Close the front of a small toy camera and hold its lens straight.

Datum: middle of your part's back face, z outward. The housing offers a rebate of 45.8 × 29.8 mm with its floor at z -0.3. Behind is a circuit board with its front face at z -5.7. Three 2.2 mm tapping screws come forward through it at (19, ±11.2) and (-14.2, -11.2), ending at z -0.1. A 2.2 mm peg at (-14.2, 11.2) stands 2.9 mm above the board. The screws have to clamp the board as well as your part.

The lens unit is loose on its flexible tail and rests on a foam pad. Its base is 8.5 mm square with its front at z -1.2; its 8 mm barrel reaches z 4.5. It has to be centred and pressed back onto the pad. Keep clear of the tail: it leaves toward -x, bows up to z -4.0 and enters a socket 16 mm wide, from x -8.2 to -13.6, with its front at z -3.7. Indoor use by children; 10,000 a year.

The lens unit has no fixing of its own, so the cover locates it. A square collar behind the opening leaves 0.1 mm around the base, with a chamfer to lead it in. Four small ledges inside press on the base's corners and push it onto the foam. The barrel passes through an 8.2 mm hole.

The cover is ABS, injection moulded with a straight pull: 45.5 × 29.5 mm and 1.8 mm thick. Four bosses reach back 5.7 mm to the board. They touch it while the rim still stands 0.3 mm off the rebate, so the screws clamp the board and not the rim. Three bosses have 1.7 mm pilots; the fourth fits over the peg.

Outside, a raised surround of 21 × 14.5 mm frames the lens on a slightly recessed panel. It is hollow behind, which keeps the wall even and avoids sink marks.

The part in CadQuery (millimetres):

```python
"""Camera cover."""

import math
import cadquery as cq

pcb_t = 1.6
draft_angle = 1
tapping_pilot = 1.7
case_l = 19.7
cover_w, cover_h, cover_r, cover_t, cover_in = 45.5, 29.5, 2.1, 1.8, 1.2
cover_rim, panel_depth, field, field_h = 2, 0.4, (33, 22), 0.3
surround, surround_corner, surround_r, surround_h = (21, 14.5), 3.2, 1.6, 1.2
lens_d = 8
lens_base = 8.5
lens_base_h = 4.5
collar_t, collar_play, collar_depth, collar_lead = 1.1, 0.1, 2.2, 0.6
camera_board_z = 11.2
case_screws, case_peg = [(19, 11.2), (19, -11.2), (-14.2, -11.2)], (-14.2, 11.2)
cover_boss_d = 4.6
case_peg_d = 2.2
cover_z = case_l - cover_in
camera_face_z = camera_board_z + pcb_t


def rounded(w, h, r):
    """A rectangle with round corners."""
    return cq.Sketch().rect(w, h).vertices().fillet(r)


def drafted_block(w, h, r, z, height, angle):
    """A block with round corners that narrows from z over its height, up or down."""
    block = cq.Workplane("XY").placeSketch(rounded(w, h, r)).extrude(abs(height), taper=angle)
    if height < 0:
        block = block.rotate((0, 0, 0), (1, 0, 0), 180)
    return block.translate((0, 0, z))


def surround_block(inset, z):
    """The lens surround, or its hollow: cut corners and sloping sides."""
    outline = (
        cq.Sketch()
        .rect(surround[0] - 2 * inset, surround[1] - 2 * inset)
        .vertices()
        .chamfer(surround_corner - 0.6 * inset)
    )
    return (
        cq.Workplane("XY", origin=(0, 0, z))
        .placeSketch(outline)
        .extrude(surround_h, taper=40)
        .edges()
        .filter(lambda e: e.BoundingBox().zlen > surround_h / 2)
        .fillet(surround_r)
    )


panel_z, base_z, pocket = cover_t - panel_depth, camera_face_z + lens_base_h - cover_z, lens_base + 2 * collar_play

cover = drafted_block(cover_w, cover_h, cover_r, 0, cover_t, draft_angle).faces(">Z").edges().fillet(0.5)

panel_w, panel_h = cover_w - 2 * cover_rim, cover_h - 2 * cover_rim
panel = (
    cq.Workplane("XY", origin=(0, 0, cover_t))
    .placeSketch(
        rounded(panel_w, panel_h, 1.5),
        rounded(panel_w - 2 * panel_depth, panel_h - 2 * panel_depth, 1.5 - panel_depth).moved(
            cq.Location(cq.Vector(0, 0, -panel_depth))
        ),
    )
    .loft()
)
cover = (
    cover.cut(panel)
    .union(drafted_block(*field, 3, panel_z, field_h, 45))
    .union(surround_block(0, panel_z + field_h))
    .cut(surround_block(1, 0))  # the surround is hollow behind
)

# a square collar with a lead-in centres the lens unit's base
collar_h = surround_h - base_z + collar_depth
collar_side = pocket + 2 * collar_t
mouth = pocket - 0.04 + 2 * collar_h * math.tan(math.radians(draft_angle / 2))
hollow = (
    cq.Workplane("XY", origin=(0, 0, surround_h))
    .rect(pocket - 0.04, pocket - 0.04)
    .workplane(offset=-collar_h)
    .rect(mouth, mouth)
    .loft()
)
collar = drafted_block(collar_side, collar_side, 1.2, surround_h, -collar_h, draft_angle / 2).cut(hollow)
collar = collar.newObject(collar.faces("<Z").val().innerWires()[0].Edges()).chamfer(collar_lead)
cover = cover.union(collar)

# four ledges press the base's corners onto its foam pad
ledge_h = surround_h - base_z
ledge_in = 2 * ledge_h * math.tan(math.radians(draft_angle))
ledge = (
    cq.Workplane("XY", origin=(lens_d / 2 + 1.4, 0, surround_h))
    .rect(2.2, 0.9)
    .workplane(offset=-ledge_h)
    .rect(2.2 - ledge_in, 0.9 - ledge_in)
    .loft()
)
for angle in (45, 135, 225, 315):
    cover = cover.union(ledge.rotate((0, 0, 0), (0, 0, 1), angle))

# bosses that clamp the board
boss_h = cover_z - camera_face_z
boss = cq.Solid.makeCone(cover_boss_d / 2 - 0.1, cover_boss_d / 2, boss_h)
for x, y in case_screws + [case_peg]:
    cover = cover.union(cq.Workplane(obj=boss.translate(cq.Vector(x, y, -boss_h))))
cover = (
    cover.edges("%CIRCLE")
    .filter(lambda e: e.IsClosed() and abs(e.Center().z) < 0.01)
    .fillet(0.45)
)
for d, places in ((tapping_pilot, case_screws), (case_peg_d, [case_peg])):
    pilot = cq.Solid.makeCone(d / 2 + 0.04, d / 2 - 0.04, boss_h + 0.5)
    for x, y in places:
        cover = cover.cut(cq.Workplane(obj=pilot.translate(cq.Vector(x, y, -boss_h))))

cover = cover.cut(cq.Workplane("XY").circle(lens_d / 2 + 0.1).extrude(lens_d, both=True))
lead = cq.Solid.makeCone(lens_d / 2 + 0.25, lens_d / 2 + 0.1, 0.3)
cover = cover.cut(cq.Workplane(obj=lead.translate(cq.Vector(0, 0, surround_h))))

result = cover
```
